A drone measures distance with pairs of small cameras set in plastic covers. This part joins the two cameras of a pair, so that their spacing and aim don't follow the plastic as it warms or creeps.

1. Datum: midway between the cameras, in the plane of their backs; x runs along the pair.
2. Cameras at (±44, 0), 13 mm round, 3 g each. A lead leaves the middle of each back.
3. Two posts on the cover end in the same plane at (±11, −9). M2 screws reach through them from outside, and nobody can hold a nut behind.
4. In some of the covers, a ranger of 23.4 x 11.4 mm sits at the origin with its back in this plane; its lead leaves the middle.
5. Sheltered, in air up to 40 °C. 45,000 a year.

Aluminium grows about 2 µm per kelvin over the 88 mm base, roughly a third of what a plastic cover does. At 45,000 a year a flat part from a blanking die is the obvious form, so the bar is 2 mm 5052 sheet, pierced and blanked.

Each end is a 13.6 mm eye that backs the whole camera. Its 7.6 mm hole passes the lead and leaves a ring of about 87 mm² for adhesive. Between the eyes the 7 mm beam cranks 9 mm aside, which clears the ranger's lead and brings the metal over both posts. The two screw holes are tapped M2; 2 mm of sheet gives five threads, enough for cameras of 3 g.

The part in build123d (millimetres):

```python
"""Stereo bar. Both cameras of a pair are bonded to it, so that metal keeps their base and their aim. Its two screw holes are tapped M2. NOSE_BAR is a longer bar with plain holes, which isn't made here"""

import math
from build123d import *

DRAFT = 1
STEREO_BAR = dict(base=88, dip=9, screws=22)
NOSE_BAR = dict(base=102, dip=14, screws=46)
BAR_T = 2
BAR_W = 7
BAR_EYE = 13.6
BAR_BORE = 7.6


def row_of(count, pitch):
    return [(k - (count - 1) / 2) * pitch for k in range(count)]


def both_sides(half):
    return [*half, *[(-x, *rest) for x, *rest in reversed(half)]]


def outline(points, radius=0):
    if sum(a[0] * b[1] - a[1] * b[0] for a, b in zip(points, [*points[1:], points[0]])) < 0:
        points = points[::-1]
    with BuildSketch() as sketch:
        Polygon(*points, align=None)
        if radius:
            fillet(sketch.vertices(), radius)
    return sketch.sketch


def blended(corners, by=0):
    """An outline of (x, y, radius), each corner with its own blend, moved inward by so much."""
    with BuildSketch() as sketch:
        add(outline([corner[:2] for corner in corners]))
        for x, y, radius in corners:
            if radius:
                fillet(sketch.vertices().sort_by_distance((x, y, 0))[0], radius)
        if by:
            offset(amount=-by, kind=Kind.INTERSECTION)
    return sketch.sketch


def discs(diameter, spots=((0, 0),)):
    with BuildSketch() as sketch:
        with Locations(*spots):
            Circle(diameter / 2)
    return sketch.sketch


ACROSS = {"z": (Plane.XY, 1), "x": (Plane.YZ, 1), "y": (Plane.XZ, -1)}


def pad(sketch, start, end, draft=DRAFT, along="z", at=Location(), mode=Mode.ADD):
    """Extrudes a sketch from start to end along an axis, narrowing by the draft as it goes."""
    plane, sign = ACROSS[along]
    prism = extrude(sketch, amount=abs(end - start), dir=(0, 0, 1), taper=draft, mode=Mode.PRIVATE)
    if sign * (end - start) < 0:
        prism = prism.mirror(Plane.XY)
    prism = prism.moved(at * plane.offset(sign * start).location)
    if mode != Mode.PRIVATE:
        add(prism, mode=mode)
    return prism


def pierce(sketch, start, end, along="z", at=Location()):
    return pad(sketch, start, end, 0, along, at, Mode.SUBTRACT)


def bar_screws(bar):
    return [(x, -bar["dip"]) for x in row_of(2, bar["screws"])]


def bar_corners(bar):
    """A stereo bar's outline, with each corner's radius: an eye behind each camera, and a cranked beam that passes the sensor between them."""
    end, dip, eye, half = bar["base"] / 2, bar["dip"], BAR_EYE / 2, BAR_W / 2
    crank, mitre = end - 13, half * math.tan(math.radians(22.5))
    lower = [(crank - dip + mitre, -dip - half, 3), (crank + mitre, -half, 2), (end - 6.2, -half, 1), (end - 2.9, -eye, 6), (end + eye, -eye, eye - 0.1)]
    return both_sides([*lower, *[(x, -y, r) for x, y, r in lower[:1:-1]], (crank - mitre, half, 3), (crank - dip - mitre, half - dip, 2)])


bar = STEREO_BAR

with BuildPart() as plate:
    pad(blended(bar_corners(bar)), 0, -BAR_T, 0)
    pierce(discs(BAR_BORE, [(x, 0) for x in row_of(2, bar["base"])]), 0, -BAR_T)
    pierce(discs(2.5 if bar is NOSE_BAR else 2, bar_screws(bar)), 0, -BAR_T)

result = plate.part
```
